- Job: hold a clear acrylic camera dome on the front of an underwater vehicle and keep its O-ring seated.
- The dome is a hemisphere 100 mm across, with a flange 124 mm across. The flange's front lies flush in the face of a metal housing 158 mm across.
- The housing has eight holes at 71 mm radius, 45 degrees apart. Four are tapped M4 for this part. Between them are four M6 threads, through which M4 tie-rod screws pass, each with a washer under its head, 9 mm across and 3 mm thick, that bears on this part.
- M6 jack screws must reach those threads while the dome stays clamped.
- Water pressure seats the dome. Air inside, warmed by 30 K, pushes it outward with about 100 N.
- Chlorinated pool water; one piece a year.

With the dome's flange flush in the housing, the clamp can be a flat ring. It is cut by laser from 3 mm 6061 sheet, tumbled to take off the burrs and anodised against the pool water.

The 104 mm bore clears the hemisphere by 2 mm all round and covers the flange by 10 mm. The outside matches the housing at 158 mm, so no edge stands proud.

Four holes of 4.5 mm take the ring's own M4 screws. The four between them are 6.6 mm, although only M4 screws use them in service: an M6 jack screw then passes through with the ring in place. The 9 mm washers still bridge these holes. With eight screws round it, the 100 N from warm air comes to about 12 N at each.

CAD program (CadQuery, mm):

```python
"""Dome ring."""

import cadquery as cq

CLEAR = {3: 3.4, 4: 4.5, 5: 5.5, 6: 6.6}
JACK = {4: 6, 5: 8}  # the housing's hole for a tie rod's screw is tapped this large: a jack screw in it bears on the rod, and draws the housing off its O-rings
BOW_D = 158
DOME_RING_T, DOME_RING_BORE = 3, 104
FORE_ROD_M, FORE_ROD_R = 4, 71
DOME_SCREW = 4

result = (
    cq.Workplane("XY")
    .circle(BOW_D / 2)
    .circle(DOME_RING_BORE / 2)
    .extrude(DOME_RING_T)
    # over the tie rods, on the diagonals
    .faces(">Z")
    .workplane(origin=(0, 0, DOME_RING_T))
    .polarArray(FORE_ROD_R, 45, 360, 4)
    .hole(CLEAR[JACK[FORE_ROD_M]])
    # the dome's screws, between them
    .faces(">Z")
    .workplane(origin=(0, 0, DOME_RING_T))
    .polarArray(FORE_ROD_R, 0, 360, 4)
    .hole(CLEAR[DOME_SCREW])
)
```
